- The first of ten wheels that make up an air conditioner's cross-flow rotor. It takes the motor's torque from a metal hub and passes it on: 0.15 N·m (20 W at 1,300 rpm).
- Datum: the hub's outer end, 3 mm from the duct's end wall. Distances run into the rotor, in mm.
- Hub: hexagon 19 across flats, 19 long, with a groove from 4 to 6, 16 in diameter. An M4 set screw enters one flat at 12.5. It is tightened with a 2 mm key from outside the finished rotor.
- Next wheel: its ring starts at 61.5, with a seat 0.8 deep between radii 35.7 and 47.
- The other wheels have 35 forward-curved blades, 2 thick at the root, with centrelines between radii 36.5 and 46.3. Their pitch shifts by up to 1.2°, in five waves a turn.
- The nearest duct wall is at radius 52.
- It must run in balance and be joined to the next wheel.
- 300,000 a year.

The wheel is moulded in SAN round the hub. SAN is stiff and welds to the next wheel by ultrasound. The hexagon carries the torque, and plastic in the hub's groove stops it from sliding out. A boss 5 mm long grips the hub, with about 2 mm of plastic at the corners, and ends well short of the set screw.

The disc is 3 mm thick and 97 mm across, which leaves 3.5 mm to the duct. The blades end 0.8 mm past the next ring's face, so their tips drop into its seat. They taper by 0.52° a side to leave the tool.

The key has to pass between the blades, so the one in front of the screw is left out. That would unbalance the wheel. Its two neighbours are therefore 2.75 mm at the root in place of 2. After the taper they average 2.25 mm against 1.5, and together make up for the missing blade.

CAD program (CadQuery, mm):

```python
"""Drive wheel. z = 0 is the disc's outer face, 3 mm into the rotor from the hub's outer end; z runs into the rotor."""

import math
import cadquery as cq

ROTOR_R = 48
WHEEL_PITCH = 58.5
BLADES, BLADE_IN, BLADE_OUT, BLADE_LEAD, BLADE_T = 35, 36.5, 46.3, 10, 2
BLADE_GROUPS, BLADE_SHIFT = 5, 1.2  # the pitch swells and shrinks, so that the blades sound no single note
HEAVY_BLADE_T = 2.75  # the two beside the gap make up for the blade that is left out
RING_T = 3
RING_SEAT = 0.8
HUB_AF, HUB_L, HUB_OUT, HUB_GROOVE = 19, 19, 3, (4, 2, 16)


def polar(radius, angle):
    return radius * math.cos(math.radians(angle)), radius * math.sin(math.radians(angle))


def blades(numbers, thickness=BLADE_T):
    """Forward-curved blades, standing on the disc. Number 0 faces the set screw."""
    short = (thickness - BLADE_T) / 2
    blade = (
        cq.Workplane("XY", origin=(0, 0, RING_T))
        .moveTo(*polar(BLADE_IN + short, 0))
        .sagittaArc(polar(BLADE_OUT - short, BLADE_LEAD), -1.7)
        .offset2D(thickness / 2, "arc")
        .extrude(WHEEL_PITCH + RING_SEAT - RING_T, taper=0.52)
    )
    return [
        blade.rotate(
            (0, 0, 0),
            (0, 0, 1),
            360 * (k - 0.4) / BLADES + BLADE_SHIFT * math.sin(math.tau * k * BLADE_GROUPS / BLADES),
        )
        for k in numbers
    ]


def hub_room():
    z, width, d = HUB_GROOVE
    groove = cq.Workplane("XY", origin=(0, 0, z)).circle(HUB_AF).circle(d / 2).extrude(width)
    return (
        cq.Workplane("XY")
        .polygon(6, HUB_AF / math.cos(math.pi / 6))
        .extrude(HUB_L)
        .cut(groove)
        .rotate((0, 0, 0), (0, 0, 1), -90)
        .translate((0, 0, -HUB_OUT))
    )


wheel = (
    cq.Workplane("XY")
    .circle(ROTOR_R + 0.5)
    .extrude(RING_T)
    .union(cq.Solid.makeCone(HUB_AF / 2 + 3.4, HUB_AF / 2 + 3.6, 1, pnt=cq.Vector(0, 0, -1)))
    .union(cq.Solid.makeCone(HUB_AF / 2 + 3.6, HUB_AF / 2 + 3.4, 5, pnt=cq.Vector(0, 0, -1)))
)
for blade in blades(range(2, BLADES - 1)) + blades((-1, 1), HEAVY_BLADE_T):
    wheel = wheel.union(blade)

result = wheel.cut(hub_room())
```
